Left plate of a pair in a press-in card connector; 1.6 million a year. Datum: header floor (y, rearward), card top (z), contact plane (x); mm.
- Hold nine 0.175 strip contacts: springs leave forward at y 7.05, tails drop at y 11.5 to 22.3.
- Plates stand 1.9 apart and must not add up their errors. Each has pegs of 1.2 x 0.7 on its left face and holes of 1.3 for the next one's pegs on its right, at y 18.2, z 9.9 and y 21.4, z 7.2.
- Contacts 3, 6 and 9 from the bottom are each 2 longer than their pair's other half; even out the delay.
- A flat press plate drives this plate and its right neighbour home: 15 N on each of 18 tails. The neighbour's top is at z 11.55, with a pad up to z 12.55 at y 10.35 to 12.4.
- The front housing stops it at y 7.7. Ahead of that the housing's channel is 0.56 wide, z -0.4 to 11.6, with spring grooves out to x 0.82, right and left in turn from the bottom; they change sides at each contact row (z 0.2 and every 1.35 above). Hold that housing by its band, underside z 12.6, front face y 10.2, through an opening at x 0.05 to 0.8.
- Rear strip at y 23.4, 0.5 thick, with a 1.0 x 1.9 slot at z 6.4.
- A jack must be able to lift it off the card.
- 70 °C, V-0.

Moulding the plate round its contacts keeps the long tracks from buckling under 15 N. PPS-GF40 is V-0 and stiff at 70 °C.

The plate is 1.8 mm thick, which leaves 0.8 mm of plastic on either side of the strip. Four pads bring it to 1.88 mm, 0.02 mm under the pitch, so errors can't pile up. The stud at the back, staked through the strip's slot, sets the position.

A roof 3.6 mm wide covers both plates. It rests on the neighbour's top and spreads the 270 N. Its front end is cut free as an arm 0.65 mm thick, with a hook that catches the band by 0.3 mm. Snapping in bends it 0.3 mm over 5.1 mm, about 1% strain, which the resin stands once.

Windows 1.0 mm wide put up to 5 mm of each longer track in air, where the signal runs faster. At the rear, openings in the roof and a 0.8 mm ledge beneath it take the jack's teeth.

The part in FreeCAD (millimetres):

```python
"""Wafer A, the left plate of a pair. Here z runs up from the middle row of contacts, 5.6 above the card's top."""

import FreeCAD as App
import Part
from FreeCAD import Vector

ROWS = 9
COL_PITCH, ROW_PITCH = 1.9, 1.35
PAIR_PITCH = 2 * COL_PITCH
LEAD_IN = 0.15
FIT, SLIP = 0.02, 0.05  # clearance at each side: close; sliding
PLAY, END_PLAY = 0.1, 0.15  # at a free face; where a catch must fall in
SEAT_Z, STEP_Y = -5.6, 9.9  # the card's top face; the end of all that hangs below it, 0.25 short of the card's edge
BAND_CREST = 10.2
CHANNEL_X, CHANNEL_Z = 0.28, 6.0  # half the channel that a column's blades stand in
CELL_X, CELL_LAP = 0.82, 0.03  # the beams' grooves lie left and right of it in turn, which keeps the walls 0.8 thick
STOP_Y = 7.7  # the wafers stop on the walls between the channels
GROOVE_Z = 6.55
LATCH_X = (0.05, 0.8)
STRIP = 0.175
SIGNAL_W, GROUND_W = 0.45, 0.8
GROUND_ROWS = (0, 3, 6)
BEAMS_W, BEAM_BASE = 1.1, (6.85, 7.1)  # shoulders of 45 degrees lead from the short base into the track, which keeps the impedance
JOG_Y, LANE_Z, LANE_PITCH = (STOP_Y, 9.1), -4.3, 1.15  # pairs of about 100 ohm in the plastic
CORNER, CORNER_STEP = 0.5, 0.8
AIR_L, AIR_W, AIR_END, AIR_TRACK_W = 5.0, 1.0, 0.6, 0.65  # air along a pair's outer track makes up its 13 ps; wider tracks keep the impedance
END_TRACK_W = 0.8  # a signal in an end row has no ground beyond it, and is wider from its pair's air to its tail
TAIL_Y, TAIL_PITCH = 11.5, 1.35
WAFER_T = COL_PITCH - PLAY
WAFER_X = (-WAFER_T / 2, WAFER_T / 2)
NOSE_Y, NOSE_H = 7.05, 11.6
REAR, REAR_CHAMFER, TOE_Y, TOE_Z = 23.4, 0.8, 24.5, -2.85
PLATE_Z, ROOF_Z, SEAM = CHANNEL_Z - SLIP, 6.9, 0.2
ROOF_X = (WAFER_X[0], WAFER_X[0] + PAIR_PITCH - SEAM)
GRIP_X, GRIP_WINDOW, GRIP_NOTCH, GRIP_Z = (-0.25, 0.55), (20.0, 21.6), 22.1, 5.1  # for the teeth of the removal tool
GRIP_LEDGE = 0.8  # a tooth hooks this far under the roof
ARM_ROOT, ARM_GAP, HOOK_Y, BARB = 15.0, 0.3, 9.0, 0.3  # the press bears behind the root, over the middle of the tails
HOOK_X = (LATCH_X[0] + PLAY, LATCH_X[1] - PLAY)
PAD_Y = (BAND_CREST + END_PLAY, 12.4)
FOOT_L, STANDOFF = 0.8, 0.3
PEGS, PEG_D, PEG_L, PEG_HOLE_D = ((18.2, 4.3), (21.4, 1.6)), 1.2, 0.7, 1.3  # a slip fit that only lines the wafers up
SPACERS, SPACER_D = ((11.2, 4.3), (22.6, 4.6), (23.5, -4.4), (11.2, -4.5)), 1.0  # they stop short of the next wafer: stiffener and housing set the pitch
PINCH_Y, PINCH_D, PINCH_ROWS = 10.0, 0.6, range(3, ROWS)  # holes where the mould holds the long tracks
STIFFENER_T = 0.5
STUD_W, STUD_H, STUD_R, STUD_Z = 0.9, 1.8, 0.25, 0.8
STAKE_RIM, STAKE_T = 0.35, 0.55


def prism(points, x, length):
    """An outline in y and z, extruded to the right from x."""
    corners = [Vector(x, y, z) for y, z in points]
    return Part.Face(Part.makePolygon(corners + corners[:1])).extrude(Vector(length, 0, 0))


def rod(place, d, x, length):
    """A round rod at a place in y and z, to the right from x."""
    return Part.makeCylinder(d / 2, length, Vector(x, *place), Vector(1, 0, 0))


def block(x, y, z):
    """A box between three pairs of sides."""
    return Part.makeBox(
        abs(x[1] - x[0]), abs(y[1] - y[0]), abs(z[1] - z[0]), Vector(min(x), min(y), min(z))
    )


def ribbon(points, width, thickness):
    """A strip of even width along the points, mitred at each corner, in the middle of the wafer."""
    runs = [(b - a).normalize() for a, b in zip(points, points[1:])]
    normals = [Vector(0, -run.z, run.y) for run in runs]
    mitres = [(m + n) * (width / 2 / (1 + m.dot(n))) for m, n in zip(normals[:1] + normals, normals + normals[-1:])]
    left = [p + m for p, m in zip(points, mitres)]
    right = [p - m for p, m in zip(points, mitres)]
    return prism([(p.y, p.z) for p in left + right[::-1]], -thickness / 2, thickness)


def row_z(row):
    return (row - ROWS // 2) * ROW_PITCH


def hand(row):
    """The side, in x, of a row's upper beam. Its lower beam is on the other, beside the upper beam of the row below."""
    return 1 if row % 2 else -1


def lane(row):
    """The two corners of a row's track, between which it falls at 45 degrees."""
    y, z, corner = TAIL_Y + row * TAIL_PITCH, LANE_Z + row * LANE_PITCH, CORNER + row * CORNER_STEP
    return Vector(0, y - corner, z), Vector(0, y, z - corner)


def track_line(row):
    """The middle of a track: from its beams into its lane, round the corners and down to the card."""
    first, second = lane(row)
    return [
        Vector(0, NOSE_Y, row_z(row)),
        Vector(0, JOG_Y[0], row_z(row)),
        Vector(0, JOG_Y[1], first.z),
        first,
        second,
        Vector(0, second.y, SEAT_Z),
    ]


def air_line(row):
    """The stretch of a track along which its pair runs half in air."""
    first, second = lane(row)
    fall = (second - first).normalize()
    end = second - fall * AIR_END
    rest = AIR_L - (end - first).Length
    if rest > 0:
        return [Vector(0, max(first.y - rest, JOG_Y[1]), first.z), first, end]
    return [end - fall * AIR_L, end]


def track(row):
    """The flat part of a contact, from the base of its beams to the card."""
    z = row_z(row)
    flat = ribbon(track_line(row), SIGNAL_W, STRIP)
    if row in GROUND_ROWS:
        wide = ribbon([Vector(0, STEP_Y, lane(row)[0].z)] + track_line(row)[3:], GROUND_W, STRIP)
    elif row in (0, ROWS - 1):
        wide = ribbon(air_line(row)[:-1] + track_line(row)[-2:], END_TRACK_W, STRIP)
    else:
        wide = ribbon(air_line(row), AIR_TRACK_W, STRIP)
    base = [(y, BEAMS_W) for y in BEAM_BASE] + [(BEAM_BASE[1] + (BEAMS_W - SIGNAL_W) / 2, SIGNAL_W)]
    corners = [(y, z + w / 2) for y, w in base] + [(y, z - w / 2) for y, w in base[::-1]]
    return flat.fuse(wide).fuse(prism(corners, -STRIP / 2, STRIP)).removeSplitter()


def stud():
    """It passes through the stiffener, and its end is staked hot into a head."""
    parts = []
    for y, rim, length in ((REAR, 0, STIFFENER_T), (REAR + STIFFENER_T, STAKE_RIM, STAKE_T)):
        w, h = STUD_W + 2 * rim, STUD_H + 2 * rim
        part = block((-w / 2, w / 2), (y, y + length), (STUD_Z - h / 2, STUD_Z + h / 2))
        edges = [e for e in part.Edges if abs(e.tangentAt(e.FirstParameter).y) > 0.5]
        parts.append(part.makeFillet(STUD_R + rim, edges))
    return parts[0].fuse(parts[1])


def nose():
    """The thin front, which fills the channel and the beams' grooves."""
    half = CHANNEL_X - SLIP
    front = block((-half, half), (NOSE_Y, STOP_Y), (-NOSE_H / 2, NOSE_H / 2))
    lap = CELL_LAP - PLAY
    for row in range(-1, ROWS):
        bottom, top = max(row_z(row) - lap, -NOSE_H / 2), min(row_z(row + 1) + lap, NOSE_H / 2)
        side = CELL_X - SLIP
        outline = [
            (0, NOSE_Y),
            (side - LEAD_IN, NOSE_Y),
            (side, NOSE_Y + LEAD_IN),
            (side, STOP_Y),
            (0, STOP_Y),
            (0, NOSE_Y),
        ]
        wire = Part.makePolygon([Vector(hand(row) * x, y, bottom) for x, y in outline])
        front = front.fuse(Part.Face(wire).extrude(Vector(0, 0, top - bottom)))
    return front.removeSplitter()


def peg(place):
    """A peg on the left face, with a chamfered end."""
    end = WAFER_X[0] - PEG_L
    tip = Part.makeCone(PEG_D / 2 - LEAD_IN, PEG_D / 2, LEAD_IN, Vector(end, *place), Vector(1, 0, 0))
    return tip.fuse(rod(place, PEG_D, end + LEAD_IN, PEG_L - LEAD_IN))


def wafer_plate():
    """A plate on two feet, with a thin nose, pegs and spacers, and air along the outer track of each pair."""
    plate = prism(
        [
            (STOP_Y, PLATE_Z),
            (STOP_Y, -PLATE_Z),
            (STEP_Y - 2 * LEAD_IN, -PLATE_Z),
            (STEP_Y, SEAT_Z),
            (STEP_Y + FOOT_L, SEAT_Z),
            (STEP_Y + FOOT_L, SEAT_Z + STANDOFF),
            (TOE_Y - FOOT_L, SEAT_Z + STANDOFF),
            (TOE_Y - FOOT_L, SEAT_Z),
            (TOE_Y, SEAT_Z),
            (TOE_Y, TOE_Z),
            (REAR, TOE_Z),
            (REAR, PLATE_Z),
        ],
        WAFER_X[0],
        WAFER_T,
    )
    for row in range(1, ROWS):
        if not {row - 1, row} & set(GROUND_ROWS):
            plate = plate.cut(ribbon(air_line(row), AIR_W, WAFER_T))
    pinches = []
    for first, second in map(lane, PINCH_ROWS):
        pinches += [(PINCH_Y, first.z), ((first.y + second.y) / 2, (first.z + second.z) / 2)]
    for place in pinches:
        plate = plate.cut(rod(place, PINCH_D, WAFER_X[0], WAFER_T))
    plate = plate.fuse(nose())
    spacer_l = COL_PITCH - WAFER_T - FIT
    for place in SPACERS:
        plate = plate.fuse(rod(place, SPACER_D, WAFER_X[0] - spacer_l, spacer_l))
    for place in PEGS:
        plate = plate.fuse(peg(place))
    for place in PEGS:
        plate = plate.cut(rod(place, PEG_HOLE_D, WAFER_X[1] - PEG_L, PEG_L))
    return plate.fuse(stud())


def make_wafer_a():
    """The left wafer of a pair. Its roof covers both, and the roof's free front end is the arm that carries the hook."""
    under, crest = PLATE_Z + ARM_GAP, ROOF_Z + PLAY + BARB
    catch, front = BAND_CREST - END_PLAY, BAND_CREST + END_PLAY
    x = ROOF_X[0]
    gap_bottom = Vector(x, ARM_ROOT - ARM_GAP / 2, PLATE_Z)
    gap_top = Vector(x, ARM_ROOT - ARM_GAP / 2, under)
    gap_end = Part.Arc(gap_top, Vector(x, ARM_ROOT, PLATE_Z + ARM_GAP / 2), gap_bottom).toShape()
    outline = Part.makePolygon([
        gap_bottom,
        Vector(x, REAR, PLATE_Z),
        Vector(x, REAR, ROOF_Z - REAR_CHAMFER),
        Vector(x, REAR - REAR_CHAMFER, ROOF_Z),
        Vector(x, front, ROOF_Z),
        Vector(x, front, under),
        gap_top,
    ])
    roof = Part.Face(Part.Wire(outline.Edges + [gap_end])).extrude(Vector(ROOF_X[1] - ROOF_X[0], 0, 0))
    wafer = wafer_plate().fuse(roof)
    # room for the right neighbour's pad
    wafer = wafer.cut(block((WAFER_X[1], ROOF_X[1]), (front, PAD_Y[1] + END_PLAY), (under, ROOF_Z)))
    hook = prism(
        [
            (HOOK_Y, GROOVE_Z),
            (front, under),
            (front, ROOF_Z),
            (catch, ROOF_Z),
            (catch, crest),
            (catch - BARB, crest),
            (HOOK_Y, ROOF_Z - SLIP),
        ],
        HOOK_X[0],
        HOOK_X[1] - HOOK_X[0],
    )
    wafer = wafer.fuse(hook)
    for y in (GRIP_WINDOW, (GRIP_NOTCH, REAR)):
        wafer = wafer.cut(block(GRIP_X, y, (GRIP_Z, ROOF_Z)))
    # the ledge by which the removal tool lifts
    wafer = wafer.cut(block(WAFER_X, (GRIP_WINDOW[0] - GRIP_LEDGE, GRIP_WINDOW[0]), (GRIP_Z, PLATE_Z)))
    for row in range(ROWS):
        wafer = wafer.cut(track(row))
    return wafer.removeSplitter()


result = make_wafer_a()
Part.show(result)
```
